The carriage of our linear axis has an open channel along its top, with a moving steel strip at the bottom of it. Close the channel with a lid that comes out without tools once the end caps are off, even with the customer's plate bolted on above.

Zero is the plate's underside, z upwards. The channel is 80 mm wide and 180 mm long between the caps. In each side wall is a groove from z −3.85 to −2.05, 2 mm deep. The strip's upper face runs at z −4.92 over the middle 100 mm and slopes down from there to z −17.8 at the ends. It may bow up a little, so keep at least 1 mm away from it. It carries nothing but the odd hand or tool. Visible, black, indoors. 1,500 a year.

Since the plate stays on, the lid has to slide out lengthwise. Its edges are tongues 1.5 mm thick that reach 1.2 mm into the grooves, with 0.15 mm above and below. The caps shut it in, with 0.3 mm at each end, so it needs no screws or clips. With the caps off, a fingertip reaches under an end, where the strip lies low, and pulls the lid out by its rim.

The height is tight. The lid is 3 mm thick in all: its top lies 0.7 mm under the plate and its underside 1.2 mm above the strip. Once it rests on the grooves' lower faces, it has only 1.07 mm above the strip.

That is why it is solid. A 1.5 mm sheet with a rim and cross ribs below would be lighter, but there is room only for ribs 1.5 mm high, and they make the sheet just 1.4 times or so as stiff across the channel. A 1 kg tool in the middle, 10 N, would bend it about 1.1 mm, and a hand would press it onto the strip. The solid lid bends about 0.6 mm under a hand's 30 N and stays off the strip by nearly 0.5 mm. That is short of the 1 mm asked for, which the lid keeps only while nothing presses on it: under a hand, a strip that bows up 0.5 mm would touch it. Its underside is flat but for a finger recess 20 mm wide, 10 mm long and 1.5 mm deep behind the rim at each end, which gives the fingertip its hold.

PC-ABS moulds flat and looks good in black. The gate sits on a tongue's edge. The groove is 0.8 mm deeper than the tongue and the lid can shift 0.3 mm sideways, so what is left of the gate touches nothing if it stands out less than 0.5 mm.

CAD program (OpenSCAD, mm):

```openscad
// Carriage lid. Its edges slide into grooves in the channel's walls, and the caps shut it in. Here the plate's underside is at z = 70.

$fn = 96;

DRAFT = 1;
CARRIAGE_L = 180;
LEDGE_Y = 40;
LID_TOP = 69.3;
LID_T = 1.5;
LID_EDGE = 1.2;
LID_PLAY = 0.3;
LID_Z = LID_TOP - 2 * LID_T;

length = CARRIAGE_L - 2 * LID_PLAY;
width = 2 * (LEDGE_Y - LID_PLAY);
recess_l = 10;
recess_w = 20;
recess_r = 1;
roof_r = 0.3;
edge_chamfer = 0.8;
eps = 0.01;

module edge_plate() {
    full_w = 2 * (LEDGE_Y + LID_EDGE);
    linear_extrude(LID_T)
        hull() {
            square([length - 2 * edge_chamfer, full_w], center = true);
            square([length, full_w - 2 * edge_chamfer], center = true);
        }
}

// Straight through the edge plate, drafted above it
module raised_plate() {
    inset = 2 * LID_T * tan(DRAFT);
    hull() {
        linear_extrude(LID_T)
            square([length, width], center = true);
        translate([0, 0, LID_T])
            linear_extrude(LID_T, scale = [1 - inset / length, 1 - inset / width])
                square([length, width], center = true);
    }
}

// One drafted corner of the recess, rounded at the roof
module recess_corner() {
    arc_z = LID_T - roof_r;
    arc_x = recess_r - arc_z * tan(DRAFT) - roof_r / cos(DRAFT);
    steps = 16;
    rotate_extrude()
        polygon(concat(
            [[0, -eps], [recess_r + eps * tan(DRAFT), -eps]],
            [for (i = [0:steps])
                let (a = DRAFT + (90 - DRAFT) * i / steps)
                [arc_x + roof_r * cos(a), arc_z + roof_r * sin(a)]],
            [[0, LID_T]]
        ));
}

module finger_recess() {
    hull()
        for (x = [-1, 1], y = [-1, 1])
            translate([x * (recess_l / 2 - recess_r), y * (recess_w / 2 - recess_r), 0])
                recess_corner();
}

translate([0, 0, LID_Z])
    difference() {
        union() {
            edge_plate();
            raised_plate();
        }
        // Solid, to carry a hand, but for a finger recess behind the rim at each end
        for (side = [-1, 1])
            translate([side * (length - 2 * LID_T - recess_l) / 2, 0, 0])
                finger_recess();
    }
```
